In a pneumatic gripper, a rod between two parallel pins turns a slider's stroke into finger swing. Measured from the lower pin, the upper one is 67.5 mm away. At both pins the neighbour is a tongue 12.4 mm wide, whose end and underside lie 4 mm from the pin; it turns on a 4 mm steel sleeve clamped by an M3 screw. The lower tongue points inward at 110° to 112° to the rod; from 3.7 mm inward of the pin it widens on both sides, at 30° to its length. The upper one, pointing inward from its pin, turns from square to the rod to 45° from it; above it a wider body lies 5 mm from the pin. The rod pushes with 51 N and is pulled with 68 N, up to ten times a minute, in dry rooms up to 40 °C. Three go into each gripper, so 600 are made a year.

Pull is the larger load, so the link is printed flat and solid in PLA, with its layers running along the pull. It is a bar 25 mm wide and 8 mm thick, with round ends and a fork at each pin.

At 45° the upper tongue reaches about 10 mm along the link. The forks keep their full 13.6 mm width for 14 mm, so it swings free. Pads narrow the gap to 13 mm at the pin and leave 0.3 mm a side. A round 13.6 mm hole opens the middle.

The near cheek is bored 4.1 mm for the sleeve, and the far one holds a brass insert, so tightening the screw does not squeeze the fork. Beside a pin hole each cheek keeps about 5.7 × 3.9 = 22 mm²; half of 68 N gives 1.5 MPa. Both ends are alike, so the link can be fitted either way up.

CAD program (CadQuery, mm):

```python
"""Link. The lower pin is the origin; the link runs along z."""

import cadquery as cq

PLATE_T = 8  # thickness of the link
EYE_R = PLATE_T / 2  # round ends at all pivots
ARM_W = 25  # over the cheeks: a pivot screw ends just inside the far one
PAD_GAP = 13  # between the thrust pads inside a fork: 0.3 of play a side
LINK_L = 67.5  # between centres
LEAD_IN = 0.4  # chamfer at the mouth of the sleeve's bore; the pads stay as far inside the round ends
EDGE_R = 0.8  # rounded outer edges
M3_CLEAR = 3.4
PIVOT_HOLE = 4.1  # near cheek and tongue, on the sleeve
INSERT_D = 4
INSERT_DEPTH = 5
LINK_FORK = 13.6  # also the round hole
LINK_WINDOW = 19.5  # middle of the link to the centre of a fork's round end


def fork_tool():
    """The pivot hole of a fork, along y: the +y cheek takes the sleeve, the -y cheek the insert and the screw's tip."""
    insert_end = -(PAD_GAP / 2 + INSERT_DEPTH)
    return (
        cq.Workplane("XY")
        .polyline([
            (0, -ARM_W / 2),
            (M3_CLEAR / 2, -ARM_W / 2),
            (M3_CLEAR / 2, insert_end),
            (INSERT_D / 2, insert_end),
            (INSERT_D / 2, 0),
            (PIVOT_HOLE / 2, 0),
            (PIVOT_HOLE / 2, ARM_W / 2 - LEAD_IN),
            (PIVOT_HOLE / 2 + LEAD_IN, ARM_W / 2),
            (0, ARM_W / 2),
        ])
        .close()
        .revolve(360, (0, 0, 0), (0, 1, 0))
    )


def thrust_pads(fork):
    """Two pads on the inner faces of a fork, about y; their sloping rims lead the tongue in."""
    height = (fork - PAD_GAP) / 2
    return (
        cq.Workplane("XY")
        .polyline([
            (0, -fork / 2),
            (EYE_R - LEAD_IN, -fork / 2),
            (EYE_R - LEAD_IN - height, -PAD_GAP / 2),
            (0, -PAD_GAP / 2),
        ])
        .close()
        .revolve(360, (0, 0, 0), (0, 1, 0))
        .mirror("XZ", union=True)
    )


link = (
    cq.Workplane("XZ")
    .center(0, LINK_L / 2)
    .slot2D(LINK_L + PLATE_T, PLATE_T, 90)
    .extrude(ARM_W / 2, both=True)
    .faces("|Y")
    .edges()
    .fillet(EDGE_R)
)

openings = (
    cq.Workplane("YZ")
    .pushPoints([(0, 0), (0, LINK_L)])
    .slot2D(LINK_L - 2 * LINK_WINDOW + LINK_FORK, LINK_FORK, 90)
    .moveTo(0, LINK_L / 2)
    .circle(LINK_FORK / 2)
    .extrude(PLATE_T, both=True)
)
link = link.cut(openings)

for z in (0, LINK_L):
    link = link.union(thrust_pads(LINK_FORK).translate((0, 0, z)))
    link = link.cut(fork_tool().translate((0, 0, z)))

result = link
```
